Behind a control wall, a shallow frame holds the sheet covers that close off the mains wiring, and this part is its long member at top and bottom, 40 a year. It runs between two 30 x 30 mm posts with 1,770 mm between them, each with one M8 screw on the post's middle line that reaches 19 mm past it. Three covers of up to 2 kg are screwed to its rear face with M5 at six places, a floor sheet hangs under the lower one, and feeder cables are clamped along the upper one at places settled during wiring.

So many light things are fixed to this rail, some only placed during wiring, that drilled and tapped holes would be a burden. A T-slot profile has a slot on every side, and nuts slide to where they are needed.

I use stock 30 x 30 profile in 6063-T6, the same width as the posts, so covers and floor lie flat across the joints. It is sawn to 1,770 mm, and that length sets the distance between the posts.

The profile's core has a 6.8 mm bore, the tapping size for M8. Each end is tapped 22 mm deep, which leaves 3 mm beyond the 19 mm of screw. There is no other machining, so top and bottom rails are the same piece.

The covers hang on both rails and weigh a few kilograms together, so the section follows from the joints, not from the load.

The model, in build123d:

```python
"""Cabinet rail."""

import math
from collections import namedtuple
from build123d import *

PX, NX, PY, NY, UP, DOWN = (Vector(v) for v in ((1, 0, 0), (-1, 0, 0), (0, 1, 0), (0, -1, 0), (0, 0, 1), (0, 0, -1)))
STANDING = (Align.CENTER, Align.CENTER, Align.MIN)
SIDES = (-1, 1)
Series = namedtuple("Series", "cell slot lip cavity depth web bore corner screw")
S20 = Series(20, 6.2, 1.8, 11, 6.1, 1.8, 4.2, 1.5, 5)  # T-slot profile, slot 6
S30 = Series(30, 8.2, 2.2, 16.5, 9, 2.4, 6.8, 2, 8)  # T-slot profile, slot 8
JOINT_THREAD = {S20: 14, S30: 22}
PITCH = {1.6: 0.35, 3: 0.5, 4: 0.7, 5: 0.8, 6: 1, 8: 1.25}
TAP_DRILL = {3: 2.5, 4: 3.3, 5: 4.2, 6: 5, 8: 6.8}
SUNK_HEAD = 6.72  # ISO 10642 M3
MEMBER = 2 * S30.cell
SIDE_BAY = 400
MID_BAY = 790
WALL_L = 2 * SIDE_BAY + MID_BAY + 4 * MEMBER
CABINET_RAIL_L = WALL_L - 2 * S30.cell
Bore = namedtuple("Bore", "kind at along d depth")  # kind: plain, pointed, flat, sunk, reamed, tapped (through) or blind (tapped)


def core_threads(s, cells, length, ends=(0, 1)):
    return [Bore("tapped", ((k - (cells - 1) / 2) * s.cell, 0, end * length), DOWN if end else UP, s.screw, JOINT_THREAD[s]) for k in range(cells) for end in ends]


def pilot_depth(bore):
    return bore.depth + 3 * PITCH[bore.d]


def drill(bores):
    """Cuts the holes into the piece that is being built."""
    alike = {}
    for b in bores:
        alike.setdefault(b._replace(at=None, along=None), []).append(Plane(b.at, z_dir=b.along))
    for b, mouths in alike.items():
        with Locations(*mouths):
            Cylinder(b.d / 2, b.depth, align=STANDING, mode=Mode.SUBTRACT)
            if b.kind == "blind":
                Cylinder(TAP_DRILL[b.d] / 2, pilot_depth(b), align=STANDING, mode=Mode.SUBTRACT)
            if b.kind == "pointed":
                with Locations((0, 0, b.depth)):
                    Cone(b.d / 2, 0, 0.3 * b.d, align=STANDING, mode=Mode.SUBTRACT)
            if b.kind == "sunk":
                Cone(SUNK_HEAD / 2, b.d / 2, (SUNK_HEAD - b.d) / 2, align=STANDING, mode=Mode.SUBTRACT)


def mirrored(half):
    """A closed outline from its right half."""
    return [*half, *[(-u, v) for u, v in reversed(half) if u]]


def outline(points):
    turn = sum(a[0] * b[1] - a[1] * b[0] for a, b in zip(points, [*points[1:], points[0]]))
    with BuildSketch() as face:
        Polygon(*(points if turn > 0 else points[::-1]), align=None)
    return face.sketch


def slotted(s, cells=1):
    """The section of a T-slot profile of one or two cells."""
    half, web = s.cell / 2, s.web / math.sqrt(2)
    core = half - s.depth
    slot = outline(mirrored([(core - web, core), (s.cavity / 2, s.cavity / 2 + web), (s.cavity / 2, half - s.lip), (s.slot / 2, half - s.lip), (s.slot / 2, half)]))
    quarter = [(s.depth, core - web), (half - s.cavity / 2 - web, s.cavity / 2), (half - s.cavity / 2 - web, half - s.lip)]
    void = outline(mirrored([*[(u, -v) for u, v in reversed(quarter)], *quarter]))
    with BuildSketch() as section:
        RectangleRounded(cells * s.cell, s.cell, s.corner)
        for side in SIDES:
            with Locations((side * (cells - 1) * half, 0)):
                Circle(s.bore / 2, mode=Mode.SUBTRACT)
                for angle in (0, 180, -90 * side):
                    add(slot, rotation=angle, mode=Mode.SUBTRACT)
        if cells == 2:
            add(void, mode=Mode.SUBTRACT)
    return section.sketch


CABINET_RAIL_HOLES = core_threads(S30, 1, CABINET_RAIL_L)

with BuildPart() as rail:
    extrude(slotted(S30), CABINET_RAIL_L)
    drill(CABINET_RAIL_HOLES)

result = rail.part
```
